One gearmotor under the middle of a mould shuttle drives a wheel on either side. This shaft goes through the gearbox and passes the torque on to a tube at each end.

Interfaces, from the middle of the gearbox's hollow output:
- Hollow output: bore 25 H7, 92 mm long, for a key 8 x 7 x 80. It is pushed on over one end of the shaft. A collar adds 12 mm to it on the side away from the plate below; an M6 set screw in the collar, 52 mm from the middle, locks it along the shaft.
- The gearbox hangs on a plate whose far face lies 135 mm to one side.
- Drive tubes, 25 mm bore and 35 mm outside, begin 170 mm from the middle on both sides. Each is held by an 8 mm spring pin at 195 mm.

Torque is 128 Nm rated and 188 Nm at most, and one wheel may take all of it. It turns at about 40 rpm, starts and stops often, and runs indoors. Twelve a year are wanted.

The shaft is turned from C45 bar, 440 mm long, with a milled keyway and two cross holes.

The middle 340 mm is 24.97 mm across, a sliding fit in the 25 H7 bore, so the gearbox can be pushed along to its place. The last 50 mm at each end are 24.7 mm. There the tubes slip on easily, and the pins do the holding. The pins sit halfway along these seats.

The weakest section is at a pin hole. With 188 Nm on one side and about 2,150 mm³ left to resist torsion, the shear stress is 88 MPa, which C45 carries.

The keyway is 80 mm long and 4 mm deep, in the middle. At peak torque the key's flanks see about 70 MPa. Both ends have a 1 mm lead-in.

The part in CadQuery (millimetres):

```python
"""Gearbox shaft."""

import cadquery as cq

JOURNAL = 25
KEY = (8, 7)
KEY_DEPTH = (4, 3.3)
KEY_L = 80
GEAR_SHAFT_L = 440
DRIVE_PIN = 25
SIDES = (-1, 1)

half, socket = GEAR_SHAFT_L / 2, GEAR_SHAFT_L / 2 - 2 * DRIVE_PIN

# Both ends have a lead-in.
shaft = (
    cq.Workplane("XY")
    .circle((JOURNAL - 0.3) / 2)
    .extrude(half, both=True)
    .faces("<Z or >Z")
    .edges()
    .chamfer(1)
)
journal = cq.Workplane("XY").circle((JOURNAL - 0.03) / 2).extrude(socket, both=True)

# The room of a parallel key on the +x side of a shaft along z.
key_slot = (
    cq.Workplane("YZ")
    .workplane(offset=JOURNAL / 2 - KEY_DEPTH[0])
    .slot2D(KEY_L, KEY[0], 90)
    .extrude(KEY[1])
)

pin_holes = (
    cq.Workplane("YZ")
    .pushPoints([(0, s * (half - DRIVE_PIN)) for s in SIDES])
    .circle(8 / 2)
    .extrude(JOURNAL, both=True)
)

result = shaft.union(journal).cut(key_slot).cut(pin_holes)
```
